Between a drone's payload mount and the gas analyser under it there is a 32 mm space. This piece fills it, keeps rain off what passes through, and centres the two on each other.

Datum: the analyser case's top, z = 0, on the common axis.
- Case top: flat, with a locating ring 79.6 mm across and 1.5 high, and a 6 mm pad, 1.5 high, 27 mm off the axis.
- Mount's underside at z = 32: flat, 94 mm wide, with a 22.2 mm hole in a 2.2 mm floor.
- Four 7 mm metal posts pass on a 40 mm circle, at 45°. They carry the analyser and set the spacing.
- A 3.5 mm cable passes down the middle.
- Only sideways knocks reach this part.
- Sun and light rain. 500 a year.

The posts take the weight, so this can be a thin hollow moulding. ASA matches the outdoor use.

The body is 70 mm across, with an 84 mm flange at its foot. The flange's inner edge, 80 mm across, drops over the case's ring with 0.2 mm of play all round. At the top a spigot 22 mm across and 2 high enters the mount's hole. Its 18 mm bore passes the cable.

Walls are about 2 mm. Inside stand four pillars, 10.8 mm across at the foot, with 7.2 mm ways for the posts. They keep the posts apart from the cable and hold the roof up between case and mount.

The whole inside is open downward, so a plain two-part tool makes it, parted at the flange. The sprue stands at the spigot's end, where its mark disappears inside the mount.

CAD program (CadQuery, mm):

```python
"""Neck. Four posts run through its pillars from the analyser to the payload mount."""

import math
import cadquery as cq

COVE, RIB_COVE = 1, 0.5  # radii where moulded walls meet, and at the roots of the pillars
BLOCK_FOOT = 199
NECK_D = 70
NECK_FLANGE_D = 84
NECK_FLANGE_H = 7
NECK_SCREW_PCD = 40
NECK_BORE = 18
NECK_POST_WAY = 7.2
PILLAR_D = 10.8
BOX_TOP = 167


def polar(radius, angle):
    return radius * math.cos(math.radians(angle)), radius * math.sin(math.radians(angle))


def pin(height, d, draft=1.0):
    """An upright boss or cored hole, d across at its foot; it narrows toward the top by the draft."""
    tip = d - 2 * height * math.tan(math.radians(draft))
    return cq.Solid.makeCone(d / 2, tip / 2, height)


NECK_SCREWS = [polar(NECK_SCREW_PCD / 2, a) for a in range(45, 360, 90)]
NECK_H = BLOCK_FOOT - BOX_TOP

r, flange, bore = NECK_D / 2, NECK_FLANGE_D / 2, NECK_BORE / 2
outside = [(flange, 0), (flange - 0.2, NECK_FLANGE_H - 1), (flange - 1.2, NECK_FLANGE_H), (r, NECK_FLANGE_H), (r - 0.5, NECK_H), (bore + 2, NECK_H), (bore + 1.9, NECK_H + 2), (bore, NECK_H + 2)]
inside = [(bore + 0.1, NECK_H - 2), (r - 2.5, NECK_H - 2), (r - 2, NECK_FLANGE_H - 2), (flange - 2.2, NECK_FLANGE_H - 2), (flange - 2, 0)]

profile = cq.Sketch().polygon([*outside, *inside, outside[0]])
for (x, z), cove in [(outside[3], COVE), (inside[1], COVE), (inside[3], COVE), (inside[2], COVE + 2)]:
    profile = profile.reset().vertices(cq.selectors.NearestToPointSelector((x, z, 0))).fillet(cove)
profile.reset()

screws = cq.Workplane("XY").pushPoints(NECK_SCREWS)
pillars = screws.eachpoint(lambda loc: pin(NECK_H - 1, PILLAR_D, -0.7).moved(loc))
post_ways = screws.eachpoint(lambda loc: pin(NECK_H + 1, NECK_POST_WAY, -0.6).moved(loc))

neck = (
    cq.Workplane("XZ")
    .placeSketch(profile)
    .revolve(360, (0, 0, 0), (0, 1, 0))
    .union(pillars)
    .edges("%CIRCLE")
    .filter(lambda e: abs(e.Center().z - NECK_H + 2) < 0.01 and e.radius() < bore)
    .fillet(RIB_COVE)
    .cut(post_ways)
)

result = neck
```
